An omni wheel carries eight roller groups round its rim. Each has three rollers on one shaft, and this part holds the shaft. Datum: the shaft's axis and the group's middle.

- Shaft: runs in two plain bushes, 14 mm outside and 5 mm long, of which 1 mm is a 20 mm flange on the outer side.
- Middle roller: 17 mm long. End rollers begin 14.1 mm from the middle and need 0.3 mm beside the flange.
- Rollers are up to 68 mm across; half the groups have smaller ones, and one part must serve both.
- Wheel plate: steel, its face 18 mm to one side of the axis, with M4 threads on the group's centre line, 38.5 and 49.5 mm from the axis toward the wheel's centre.
- Load: 500 N toward the wheel's centre, at worst 44 mm from the group's middle. The wheel is 250 mm across, so 500 x 44/125 = 176 N of it then pushes along the shaft, against the nearer bush's flange.
- 3,200 a year.

The load can land far outside the bushes. With their centres 22.6 mm apart, the nearer leg then takes 500 x (44 + 11.3)/22.6 = 1.22 kN. That calls for steel: 3 mm S420MC, cut by laser and folded to a U. Its 16 x 3 mm neck sees about 25 MPa; the fold, 22 mm long and 15 mm off the axis, bends at about 76 MPa.

The push along the shaft is worse. It bends the nearer leg sideways, 33 mm from the web: 176 x 33/(16 x 3²/6) = 242 MPa, and 267 MPa with the neck's 25. Mild steel yields at 235 MPa, so a leg of it could bend for good under the full load. S420MC yields at 420 MPa, 1.57 times the leg's stress, and at 3 mm it still takes the folds' 3 mm inside radius.

The U is 25.6 mm wide outside, which leaves the bush flange and 0.3 mm before the end rollers. Its web starts 33 mm from the axis; at that height the largest roller reaches 30.5 mm. The legs run on from there to eyes 24 mm across, with 5 mm of steel round each bush.

Folding never leaves two holes quite in line, so the seats are reamed together afterwards. Two countersunk M4 screws hold the web, and their cones locate it.

CAD program (CadQuery, mm):

```python
"""Roller bracket. The roller's axis is z; x points away from the wheel's axis, y along it."""

import cadquery as cq

CLEAR = {3: 3.4, 4: 4.5, 5: 5.5, 6: 6.6, 8: 9}
SINK = {4: 8.96, 5: 11.2}  # head of an ISO 10642 screw
ROLLER_BUSH = (14, 5, 20, 1)  # outside, length, flange, its thickness
FORK_T, FORK_X, FORK_R, FORK_TOP = 3, 12.8, 12, 7  # sheet of S420MC: legs of mild steel could yield
FORK_WEB, FORK_SCREWS = (-55, -33), (-49.5, -38.5)  # from the roller's axis
PLATE_Z = -18

inside = FORK_X - FORK_T
bend_y, bend_z = PLATE_Z + 2 * FORK_T, FORK_X - 2 * FORK_T  # centre of the bends, inside radius FORK_T
channel = (
    cq.Workplane("YZ", origin=(FORK_WEB[0], 0, 0))
    .moveTo(FORK_TOP, FORK_X)
    .lineTo(bend_y, FORK_X)
    .tangentArcPoint((PLATE_Z, bend_z), relative=False)
    .lineTo(PLATE_Z, -bend_z)
    .tangentArcPoint((bend_y, -FORK_X), relative=False)
    .lineTo(FORK_TOP, -FORK_X)
    .lineTo(FORK_TOP, -inside)
    .lineTo(bend_y, -inside)
    .tangentArcPoint((PLATE_Z + FORK_T, -bend_z), relative=False)
    .lineTo(PLATE_Z + FORK_T, bend_z)
    .tangentArcPoint((bend_y, inside), relative=False)
    .lineTo(FORK_TOP, inside)
    .close()
    .extrude(FORK_WEB[1] - FORK_WEB[0])
)

leg = (
    cq.Workplane("XY", origin=(0, 0, inside))
    .polyline([
        (FORK_WEB[1], FORK_T - FORK_R), (-FORK_R, FORK_T - FORK_R), (0, -FORK_R),
        (0, FORK_R), (FORK_WEB[1] + 4, FORK_TOP), (FORK_WEB[1], FORK_TOP),
    ])
    .close()
    .extrude(FORK_T)
    .moveTo(0, 0).circle(FORK_R).extrude(FORK_T)
    .moveTo(0, 0).circle(ROLLER_BUSH[0] / 2).cutBlind(FORK_T)
)

bracket = channel.union(leg).union(leg.mirror("XY"))
bracket = (
    bracket.copyWorkplane(cq.Workplane("ZX", origin=(0, PLATE_Z + FORK_T, 0)))
    .pushPoints([(0, x) for x in FORK_SCREWS])
    .cskHole(CLEAR[4], SINK[4], 90)  # the cones locate it
)

result = bracket
```
